Please design the blade for an anticlockwise two-blade drone propeller, seen from above. Datum is the blade's pivot, 35 mm from the rotor's axis, with x toward the tip.

The pivot turns in a steel bush, 10 mm outside and 8 mm long. It is pressed into a 3 mm aluminium tang at mid-height, which you enclose. The tang is 21 mm wide, rounded about the pivot, and narrows from x 15 to 14 mm at x 24. It has 4.5 mm holes at (11, ±4.5) and (18.5, 0). Washers lie above and below the bush. The hub's rails lie 6.5 to 15 mm on each side of the line from the rotor's axis through the pivot, and end 13 mm behind the pivot; the blade must swing 90° each way and stop on them.

Each blade lifts 40 N at 4280 rpm and 73 N at 5800, where the spin pulls 2.5 kN. The tip may reach 315 mm from the rotor's axis. It flies in rain and sun. 1,200 a year.

At 1,200 a year and with a twisted shape, moulding is the natural process. I use nylon with 30 % glass, moulded round the tang. The metal takes the spin's pull at the pivot, and nylon running through the tang's three holes locks the two together.

The root is 26 mm wide and 8 mm thick, the bush's length, with 1° of draft. Its 13 mm radius just clears the rails, and its straight sides meet them at the end of the swing. From there the section thins without a step to 1.4 mm at the tip, 280 mm out.

Seen from above, the blade is widest, 65 mm, at 77 mm from the pivot. The twist falls from about 17° there to 8° at the tip, close to 275 mm of pitch over the outer half. At 4280 rpm that is 19.6 m/s, about twice the speed at which the disc draws air in hover. The trailing edge is 0.8 mm thick, so that the mould fills. Lift and flexing remain to be tested.

The part in build123d (millimetres):

```python
"""Blade CCW."""

import math
from build123d import *

PRESS = 0.02
PROP_D, PIVOT_X, PIVOT_D, ROOT_R, ROOT_T, NECK_L, ROOT_DRAFT = 630, 35, 6, 13, 8, 15, 1
BLADE_BUSH = (10, ROOT_T, PIVOT_D + 0.1)
TANG_R, TANG_T, TANG_END, TANG_KEY_D, TANG_KEYS = 10.5, 3, (24, 7), 4.5, [(11, -4.5), (11, 4.5), (18.5, 0)]
BLADE = [(NECK_L, ROOT_R, -ROOT_R, 0, 0, ROOT_T, ROOT_T), (19, ROOT_R, -14, 0, 0, 7.4, 6.4), (26, 14.5, -20, 1, -2.5, 5.8, 3.6), (40, 19, -34, 6, -9.5, 5.2, 1.4), (57, 22, -40, 8, -12, 4.8, 0.8),
         (77, 24, -41, 8, -12.5, 4.2, 0.8), (115, 25, -35, 6.5, -10.5, 3.6, 0.8), (155, 24, -29, 4.5, -8, 3.1, 0.8), (205, 20, -21, 2.5, -5, 2.4, 0.8), (245, 14, -15, 1, -3.5, 1.9, 0.8),
         (PROP_D / 2 - PIVOT_X, 6, -11, 0, -2.5, 1.4, 0.8)]
BLADE_CAMBER = 0.07
UP = (0, 0, 1)
UNDER = (Align.CENTER, Align.CENTER, Align.MAX)


def outline(points):
    """A face through corners (x, y), or (x, y, radius) where they are rounded."""
    corners, ends, edges = [Vector(p[0], p[1]) for p in points], [], []
    for k, (p, at) in enumerate(zip(points, corners)):
        a, b = (corners[k - 1] - at).normalized(), (corners[(k + 1) % len(points)] - at).normalized()
        radius, half = p[2] if len(p) > 2 else 0, math.radians(a.get_angle(b)) / 2
        ends.append((at + a * (radius / math.tan(half)), at + (a + b).normalized() * (radius / math.sin(half) - radius) if radius else None, at + b * (radius / math.tan(half))))
    for k, (start, middle, end) in enumerate(ends):
        if (start - ends[k - 1][2]).length > 1e-5:
            edges.append(Edge.make_line(ends[k - 1][2], start))
        if middle is not None:
            edges.append(Edge.make_three_point_arc(start, middle, end))
    face = Face(Wire(edges))
    return face if face.normal_at().Z > 0 else -face


def aim(point, way):
    """A place whose z axis points that way."""
    return Plane(origin=point, z_dir=way).location


def drill(points, way, d, depth):
    """Holes in the part that is being built, from faces that look that way."""
    with Locations(*[aim(p, way) for p in points]):
        Cylinder(d / 2, depth, align=UNDER, mode=Mode.SUBTRACT)


def holes(points, d):
    """Holes in the sketch that is being built."""
    with Locations(*points):
        Circle(d / 2, mode=Mode.SUBTRACT)


def blade_rows(count=26):
    """Rows at steps that grow evenly, on curves that never overshoot the given ones."""
    rates = [[(v - u) / (b[0] - a[0]) for u, v in zip(a, b)] for a, b in zip(BLADE, BLADE[1:])]
    slopes = [rates[0], *([2 * p * q / (p + q) if p * q > 0 else 0 for p, q in zip(a, b)] for a, b in zip(rates, rates[1:])), rates[-1]]
    for i in range(count):
        f = i / (count - 1)
        s = BLADE[0][0] + (BLADE[-1][0] - BLADE[0][0]) * f * (0.25 + 0.75 * f)
        k = max(j for j in range(len(BLADE) - 1) if BLADE[j][0] <= s)
        h = BLADE[k + 1][0] - BLADE[k][0]
        t = (s - BLADE[k][0]) / h
        yield [(1 + 2 * t) * (1 - t) ** 2 * a + t * (1 - t) ** 2 * h * p + t * t * (3 - 2 * t) * b + t * t * (t - 1) * h * q for a, b, p, q in zip(BLADE[k], BLADE[k + 1], slopes[k], slopes[k + 1])]


def blade_point(row, u, side, hand):
    """On the upper (1) or lower (-1) face or the camber line (0), at u of the chord."""
    s, lead, trail, lead_z, trail_z, thick, land = row
    draft = abs(side) * land / 2 * math.tan(math.radians(ROOT_DRAFT))
    camber = BLADE_CAMBER * max(lead - trail - 2 * ROOT_R, 0) * 4 * u * (1 - u)
    half = (land + (thick - land) * math.sin(math.pi * u ** 0.7)) / 2
    return Vector(s, hand * (lead - draft + (trail - lead + 2 * draft) * u), lead_z + (trail_z - lead_z) * u + camber + side * half)


def make_blade_tang():
    """It takes the bolt's load past the eye; the nylon runs through its three holes and round its back."""
    end, half = TANG_END
    with BuildPart() as tang:
        with BuildSketch():
            add(outline([(-TANG_R, -TANG_R, TANG_R), (NECK_L, -TANG_R, TANG_R), (end, -half, 4), (end, half, 4), (NECK_L, TANG_R, TANG_R), (-TANG_R, TANG_R, TANG_R)]))
            holes([(0, 0)], BLADE_BUSH[0] - 2 * PRESS)
            holes(TANG_KEYS, TANG_KEY_D)
        extrude(amount=TANG_T)
    return tang.part


hand = 1

sections, chord = [], [0, 0.06, 0.16, 0.3, 0.5, 0.75, 1]
for row in blade_rows():
    upper, lower = ([blade_point(row, u, side, hand) for u in chord] for side in (1, -1))
    edges = [Edge.make_line(face[u], blade_point(row, -u, 0, hand)) for face in (upper, lower) for u in (0, -1)]
    sections.append(Face(Wire([Edge.make_spline(upper, parameters=chord), Edge.make_spline(lower, parameters=chord), *edges])))
with BuildPart() as part:
    root = outline([(-ROOT_R, -ROOT_R, ROOT_R), (2 * NECK_L, -ROOT_R), (2 * NECK_L, ROOT_R), (-ROOT_R, ROOT_R, ROOT_R)])
    extrude(root, amount=ROOT_T / 2, both=True, taper=ROOT_DRAFT)
    split(bisect_by=Plane.YZ.offset(NECK_L), keep=Keep.BOTTOM)
    loft(sections)
    add(Pos(0, 0, -TANG_T / 2) * make_blade_tang(), mode=Mode.SUBTRACT)
    drill([(0, 0, ROOT_T / 2)], UP, BLADE_BUSH[0], ROOT_T)

result = part.part
```
